Inside a robot's turret, a 400 W servo motor stands shaft down and drives a belt to a pulley on the turret's axis. This part carries the motor. Distances are from that axis, toward the motor. The motor's centre is at 56.7 mm and must move 2 mm either way to tension the belt, which pulls with about 0.4 kN. The motor has a 60 mm square flange, a 50 mm pilot and four M5 clearance holes on a 70 mm circle. Four posts with M5 threads stand at 14 mm, 50 mm to each side, and at 46 mm, 42 mm to each side. A 30 mm bundle of leads rises on the axis. The turret is lowered over everything: its inside radius is 99 mm, a rib comes in to 92 mm behind the motor, and lugs at 45° come in to 76 mm. One each, 50 a year.

Everything here lies in one plane, so the part is a flat plate: 5 mm S235, laser cut and zinc plated. That thickness gives the motor's M5 screws one diameter of thread, and no nuts are needed where no spanner would reach.

The motor's pilot drops into a 50.4 mm hole. Four slots, 9.5 x 5.5 mm, lie along the belt and let plate and motor slide the 2 mm each way before the post screws are tightened.

The outline follows what has to pass it. Toward the axis it opens into a mouth that stays 24 mm from the centre, clear of the leads. Over the posts it is broad, then it steps in to 64 mm across the motor so that the turret's 45° lugs come down past it. Behind the motor it ends 31 mm from the motor's centre, short of the rib even with the belt drawn tight.

CAD program (CadQuery, mm):

```python
"""J1 motor plate."""

import math
import cadquery as cq

CLEAR = {3: 3.4, 4: 4.5, 5: 5.5, 6: 6.6, 8: 9, 10: 11}
SERVO_400 = dict(pilot_d=50, pcd=70, m=5, n=4)
J1_BELT = dict(pitch=5, teeth_in=24, teeth_out=36, length=265)  # HTD 5M
J1_PLATE_T = 5
J1_POSTS = [(side * x, y) for side in (-1, 1) for x, y in ((50, 14), (42, 46))]


def slab(corners, t):
    """A plate through (x, y, corner radius)."""
    plate = cq.Workplane("XY").polyline([c[:2] for c in corners]).close().extrude(t)
    for x, y, r in corners:
        plate = plate.edges(cq.selectors.NearestToPointSelector((x, y, t / 2))).fillet(r)
    return plate


def pitch_d(b, teeth):
    return b["pitch"] * teeth / math.pi


def centres(b):
    """The distance between the pulleys that a stock belt gives."""
    run = b["length"] - b["pitch"] * (b["teeth_in"] + b["teeth_out"]) / 2
    return round((run + math.sqrt(run ** 2 - 2 * (pitch_d(b, b["teeth_out"]) - pitch_d(b, b["teeth_in"])) ** 2)) / 4, 1)


def motor_plate(s, outline, t, slots, m):
    """The motor's pilot and threads at the origin; slots along x let the belt be tensioned."""
    return (
        slab(outline, t)
        .pushPoints([(0, 0)]).circle((s["pilot_d"] + 0.4) / 2).cutThruAll()
        .polarArray(s["pcd"] / 2, 180 / s["n"], 360, s["n"]).circle(s["m"] / 2).cutThruAll()
        .pushPoints(slots).slot2D(CLEAR[m] + 4, CLEAR[m]).cutThruAll()
    )


c = centres(J1_BELT)
half = [(31, 32, 4), (2, 32, 3), (2, 50, 8), (4 - c, 61, 4), (4 - c, 24, 4), (-32, 24, 3)]
outline = half + [(x, -y, r) for x, y, r in half[::-1]]

result = motor_plate(SERVO_400, outline, J1_PLATE_T, [(y - c, x) for x, y in J1_POSTS], 5)
```
